The video recorder in our camera turret makes 2 W in a closed nylon shell. I want a removable hatch that carries it, cools it and lets the user reach its card.

Datum: the card axis, at the hatch's sealing face; x across, y down the slope, z outward. The sealing land's outer corners are at x ±40, y -15 and 3, and x ±20, y 19; it is 5 wide. M2 screws at (±35.5, -10.5) and (±18, 14.5) pull the hatch onto 5 mm collars.

The recorder is 30 x 20 x 6 and stands square to the hatch. Its ears take M2 screws 18 each side, 5 outward of its middle. The card lies 4.5 from its mounting face, and the card holder's mouth is 17.5 outward of its middle.

A hand-turned cap closes the port: M20 x 1, 7 long, head 26, O-ring 20 x 1.5. Wet outside. 100 a year.

Nylon would trap the 2 W, so the hatch is its own heat sink, milled from 6061 aluminium.

The recorder is screwed to two posts, 11 mm wide and 4 mm thick, that reach 20 mm inward. Their faces lie at y -4.5, which puts the card on the port's axis.

The plate is 2 mm thick. Round the port it grows to a 28 mm wide block, 7 mm thick. With 0.5 mm between recorder and hatch, 10 + 0.5 + 7 = 17.5 mm, so the holder's mouth is level with the outer face and fingers can reach the card. The block also gives the M20 x 1 thread its length, and a 24 mm recess, 1.1 mm deep, for the O-ring.

Four fins on each side, 1.5 mm thick with 3.2 mm gaps, run down the slope so that water drains. About 45 cm² is in the open; at 12.5 W/m²K, 2 W warms it by an estimated 35 K, too hot to hold for long. Only the outside is painted, which leaves the posts bare for heat paste.

The part in build123d (millimetres):

```python
"""Recorder hatch. The recorder lies on two posts, with heat paste; 45 cm2 of the hatch are in the open, which holds its 2 W to 35 K."""

from build123d import *

FITTING_GLAND = 1.1
LID_SEAT = 2
HATCH_T = 7
HATCH_BLOCK = 28
HATCH_CORNERS = [(40, -15), (40, 3), (20, 19)]  # across, and down the slope
HATCH_SCREWS = [(s * x, y) for x, y in ((35.5, -10.5), (18, 14.5)) for s in (-1, 1)]
FINS, FIN_T, FIN_GAP, FIN_TO = 4, 1.5, 3.2, 8  # on each side of the card port
RECORDER = (30, 20, 6)
RECORDER_EARS = 18
RECORDER_EAR_Y = 5
RECORDER_GAP = 0.5
POST_X, POST_W, POST_T = 16, 11, 4
CARD_Z = 4.5
CAP_THREAD = 20
CAP_GLAND_D = 24
CLEAR = {2: 2.3, 2.5: 2.9, 3: 3.4, 4: 4.5}
DOWN = (Align.CENTER, Align.CENTER, Align.MAX)
SIDES = (-1, 1)


def frame(origin, x, z):
    return Plane(origin, x_dir=x, z_dir=z).location


RECORDER_AT = frame((0, -CARD_Z, -RECORDER_GAP - RECORDER[1] / 2), (-1, 0, 0), (0, 1, 0))  # on the hatch
RECORDER_SEATS = [RECORDER_AT * Pos(s * RECORDER_EARS, RECORDER_EAR_Y) for s in SIDES]


def bores(places, d, depth, lead=0):
    """Flat-bottomed holes down from each place, with a lead-in."""
    with Locations(*places):
        Cylinder(d / 2, depth, align=DOWN, mode=Mode.SUBTRACT)
        if lead:
            Cone(d / 2, d / 2 + lead, lead, align=DOWN, mode=Mode.SUBTRACT)


def block(x, y, z, mode=Mode.ADD):
    """A box between the limits given for each axis."""
    with Locations((min(x), min(y), min(z))):
        Box(abs(x[1] - x[0]), abs(y[1] - y[0]), abs(z[1] - z[0]), align=Align.MIN, mode=mode)


def hatch_outline(inset=0):
    with BuildSketch() as outline:
        Polygon(*HATCH_CORNERS, *[(-x, y) for x, y in HATCH_CORNERS[::-1]], align=None)
        if inset:
            offset(amount=-inset, kind=Kind.INTERSECTION)
        fillet(outline.vertices(), 4)
    return outline.sketch


top, half = HATCH_CORNERS[0][1], HATCH_BLOCK / 2
with BuildPart() as hatch:
    extrude(hatch_outline(), LID_SEAT)
    block((-half, half), (top, half), (0, HATCH_T))
    for side in SIDES:
        for k in range(1, FINS + 1):
            outer = half + k * (FIN_GAP + FIN_T)
            block((side * outer, side * (outer - FIN_T)), (top, FIN_TO), (0, HATCH_T))
        with Locations((side * POST_X, -CARD_Z - POST_T / 2)):
            Box(POST_W, POST_T, RECORDER[1], align=DOWN)
    bores([(0, 0, HATCH_T)], CAP_THREAD, HATCH_T)
    bores([(0, 0, HATCH_T)], CAP_GLAND_D, FITTING_GLAND)
    bores([(x, y, LID_SEAT) for x, y in HATCH_SCREWS], CLEAR[2], LID_SEAT)
    bores(RECORDER_SEATS, 2, POST_T)

result = hatch.part
```
